At 400,000 a year, this piece gives a 26 g solar toy car its grip on smooth floors and paving. It must roll at 24 mm diameter, because a gear on the same axle hangs to within 2 mm of the floor. It goes on a plastic hub 9.8 mm wide and 17 mm across; centred on the hub's middle plane is a raised band 5.8 mm wide and 18.2 mm across at its edges. It is stretched on by hand before packing and must not creep or come off. The driven pair pulls 25 mN in all, and a leaning hand puts up to 17.6 N on a wheel. Expect sun and -20 to 60 °C.

The driven pair carries about half the car, 0.13 N, so pulling 25 mN needs a friction coefficient of 0.2. A soft TPE gives more than hard plastic would, and it can be injection moulded and stripped off a core.

The section is a U. Two side walls, 2 mm wide, sit on the hub's 17 mm lands, and the channel between them takes the raised band, which locks the tyre sideways. The bore is moulded at 16.5 mm, so it stays stretched by 3%. Passing the band takes about 11%, easy by hand. The channel's floor is at 19.6 mm, clear of the band, so the side walls carry the load.

The tread is 0.4 mm deep: four grooves round the tyre, two bands of 32 slanted pockets, and scalloped shoulders. Each half of the tread mirrors the other about the mould's split.

The model, in FreeCAD:

```python
"""Tyre. A U-section shell, with its bore as moulded, before it is stretched on. Each half of the tread mirrors the other, about the mould's split at y = 0."""

import math
import FreeCAD as App
import Part
from FreeCAD import Vector

LEAD_IN = 0.3
TYRE_D, TYRE_W, SHOULDER_R = 24, 9.8, 1.4
TYRE_WALL, TYRE_STRETCH = 2, 0.5
GROOVES, GROOVE_W, TREAD_DEPTH = (0.4, 2.7), 0.35, 0.4  # grooves from the tyre's middle, on both sides
SIPES, SIPE_L, SIPE_SLANT, SIPE_LAND = 32, 1.1, 45, 0.3
NOTCHES, NOTCH_FROM, NOTCH_W, NOTCH_SLOPE = 38, 3.2, 1.2, 15
RIM_D = 17
BEAD_H = 0.6


def tan(degrees):
    return math.tan(math.radians(degrees))


def polar(radius, degrees):
    return Vector(radius * math.cos(math.radians(degrees)), radius * math.sin(math.radians(degrees)), 0)


def tread_plane(degrees, z):
    """A placement on the floor of the tread, facing outward, with x round the tyre and y along its axis."""
    return App.Placement(
        polar(TYRE_D / 2 - TREAD_DEPTH, degrees) + Vector(0, 0, z),
        App.Rotation(polar(1, degrees + 90), Vector(0, 0, 1), polar(1, degrees), "ZXY"),
    )


def cylinder(radius, height):
    """A cylinder on the tyre's axis, centred on its middle."""
    return Part.makeCylinder(radius, height, Vector(0, 0, -height / 2))


def rims(shape, radius):
    """The circular edges of one radius."""
    return [e for e in shape.Edges if isinstance(e.Curve, Part.Circle) and abs(e.Curve.Radius - radius) < 1e-6]


def slot(length, width):
    """A round-ended face along x, centred on the origin."""
    r = width / 2
    x = length / 2 - r
    return Part.Face(Part.Wire([
        Part.LineSegment(Vector(-x, -r, 0), Vector(x, -r, 0)).toShape(),
        Part.Arc(Vector(x, -r, 0), Vector(x + r, 0, 0), Vector(x, r, 0)).toShape(),
        Part.LineSegment(Vector(x, r, 0), Vector(-x, r, 0)).toShape(),
        Part.Arc(Vector(-x, r, 0), Vector(-x - r, 0, 0), Vector(-x, -r, 0)).toShape(),
    ]))


outer, bore = TYRE_D / 2, (RIM_D - TYRE_STRETCH) / 2
band, sipe_w = sum(GROOVES) / 2, GROOVES[1] - GROOVES[0] - GROOVE_W - 2 * SIPE_LAND
skew = sipe_w / 2 * tan(SIPE_SLANT)

tyre = cylinder(outer, TYRE_W).cut(cylinder(bore, TYRE_W))
tyre = tyre.makeFillet(SHOULDER_R, rims(tyre, outer))
tyre = tyre.makeFillet(LEAD_IN, rims(tyre, bore))

cavity_r = outer - TYRE_WALL - TREAD_DEPTH / 2
cavity = cylinder(cavity_r, TYRE_W - 2 * TYRE_WALL)
tyre = tyre.cut(cavity.makeFillet(BEAD_H, rims(cavity, cavity_r)))

upright = App.Rotation(Vector(1, 0, 0), 90)
for z in GROOVES:
    for way in (-1, 1):
        groove = slot(2 * TREAD_DEPTH, GROOVE_W).transformed(App.Placement(Vector(outer, 0, way * z), upright).toMatrix())
        tyre = tyre.cut(groove.revolve(Vector(0, 0, 0), Vector(0, 0, 1), 360))

# Two bands of slanted sipes
for hand in (-1, 1):
    points = [
        Vector(x * SIPE_L / 2 + y * hand * skew, y * sipe_w / 2, 0)
        for x, y in ((-1, -1), (1, -1), (1, 1), (-1, 1), (-1, -1))
    ]
    sipe = Part.Face(Part.makePolygon(points)).extrude(Vector(0, 0, 2 * TREAD_DEPTH))
    tyre = tyre.cut([
        sipe.transformed(tread_plane(hand * (k + 0.5) * 360 / SIPES, z).toMatrix())
        for k in range(SIPES // 2)
        for z in (-band, band)
    ])
tyre = tyre.removeSplitter()

# Scallops in both shoulders
notch = slot(TYRE_W / 2, NOTCH_W).translated(Vector(TYRE_W / 4, 0, 0)).extrude(Vector(0, 0, SHOULDER_R))
for way in (-1, 1):
    floors = [tread_plane((k + 0.5) * 360 / NOTCHES, way * NOTCH_FROM) for k in range(NOTCHES)]
    slope = App.Placement(
        Vector(0, 0, 0),
        App.Rotation(Vector(1, 0, 0), -way * NOTCH_SLOPE) * App.Rotation(Vector(0, 0, 1), way * 90),
    )
    tyre = tyre.cut([notch.transformed((p * slope).toMatrix()) for p in floors])

result = tyre
Part.show(result)
```
